Each side of a robot's base carries a round status light, whose cover must let blue light through and stand up to bags and trolleys brushing past indoors. It sits in a flat-bottomed recess, 193 mm across, over a circuit board 150 mm across and 1.6 mm thick; from the recess's centre, M3 fixing points come through the board from behind at x ±58, y 33 and x 0, y −66, and stand 5.1 mm above the recess's floor. The cover may rise 34 mm above that floor, no screw may show, and 120 are needed a year.

Knocks and light together point to polycarbonate. Tinted 2.2 mm sheet is vacuum formed into a shallow dish and trimmed level at the rim, so it needs neither paint nor a mould in two halves.

It is 190 mm across, which leaves 1.5 mm all round in the recess. Its height is 9 mm: at the fixing points this leaves about 6.3 mm inside, room for a thin foam tape on the nuts. The face therefore has no holes, and the screws pull it down from behind.

The face is crowned by 1 mm, so that it doesn't look hollow after forming. The side leans by 10.6 degrees, which frees it from the tool, and a 5 mm rounding lets things slide off its edge.

The model, in OpenSCAD:

```openscad
// Light disc.

$fn = 360;

DISC_D = 190;
DISC_WALL = 2.2;
DISC_HEIGHT = 9;

ARC_STEPS = 24;

function arc(centre, r, from, to) = [
    for (i = [0 : ARC_STEPS])
        let (a = from + (to - from) * i / ARC_STEPS)
        centre + r * [cos(a), sin(a)]
];

module disc_section(inset) {
    edge = DISC_D / 2 - inset;
    top = DISC_HEIGHT - inset;
    bottom = -DISC_HEIGHT + 1;
    fillet_r = 5 - inset;

    // The crown drops 1 mm from the axis to its corner with the wall
    corner_x = edge - 1.5;
    crown_r = (corner_x ^ 2 + 1) / 2;
    crown_centre = [0, top - crown_r];

    // The fillet runs from the wall's normal to the crown's normal
    wall_a = atan2(3, top - 1 - bottom);
    wall_distance = corner_x * cos(wall_a) + (crown_r - 1) * sin(wall_a);
    crown_a = wall_a + acos((wall_distance - fillet_r) / (crown_r - fillet_r));
    fillet_centre = crown_centre
        + (crown_r - fillet_r) * [cos(crown_a), sin(crown_a)];

    crown = arc(crown_centre, crown_r, crown_a, 90);

    polygon(concat(
        [[0, bottom], [edge + 1.5, bottom]],
        arc(fillet_centre, fillet_r, wall_a, crown_a),
        [for (i = [1 : ARC_STEPS]) crown[i]]
    ));
}

module light_disc() {
    rotate_extrude()
        intersection() {
            difference() {
                disc_section(0);
                // Extends past the axis so the cavity is open to it
                union() {
                    disc_section(DISC_WALL);
                    translate([-1, -DISC_HEIGHT])
                        square([2, DISC_HEIGHT + 1]);
                }
            }
            square([DISC_D, DISC_HEIGHT + 1]);
        }
}

light_disc();
```
